The core of an eight-pole servo rotor is built up from 1.2 million identical sheets a year, stacked in two packs of 15 mm, the second turned 7.5 degrees from the first. Each sheet is pressed on a knurled shaft seat of 14.04 mm and carries the flux between eight glued arc magnets round it, which have an inner radius of 14.5 mm, span 41 degrees each and are 2.75 mm thick in the middle and 1 mm at the edges; the whole core passes on 1.5 N m.

At this number the sheet comes from a progressive die, in 0.5 mm M400-50A, so thirty make a pack. Its 14 mm bore is shaved to size, because the press fit on the knurl carries the torque: 1.5 N m over 60 sheets is only 0.025 N m each.

The rim has the magnets' inner radius, 14.5 mm, for an even glue film. Eight nibs space the magnets. The arcs leave 4 degrees between them, about 1 mm at the rim, so a nib 0.8 mm wide fits with 0.1 mm on each side. At 0.6 mm high it stays below the magnets' 1 mm edges.

Four 3 mm holes at radius 10.5 take pins that line up a pack while it is pressed on. They leave 2 mm of iron toward the shaft and 2.5 mm toward the rim for the flux.

CAD program (CadQuery, mm):

```python
"""Rotor lamination."""

import cadquery as cq

SHEET = 0.5
POLES = 8
CORE_D, CORE_BORE = 29, 14
NIB_W, NIB_H = 0.8, 0.6
CORE_HOLE_D, CORE_HOLE_R, CORE_HOLES = 3, 10.5, 4


nibs = (
    cq.Workplane("XY")
    .polarArray(CORE_D / 2, 180 / POLES, 360, POLES)
    .rect(2 * NIB_H, NIB_W)  # spaces the magnets
    .extrude(SHEET)
    .edges("|Z")
    .fillet(0.25)
)

lamination = (
    cq.Workplane("XY")
    .circle(CORE_D / 2)
    .circle(CORE_BORE / 2)
    .polarArray(CORE_HOLE_R, 180 / POLES, 360, CORE_HOLES)
    .circle(CORE_HOLE_D / 2)
    .extrude(SHEET)
    .union(nibs)
)

result = lamination
```
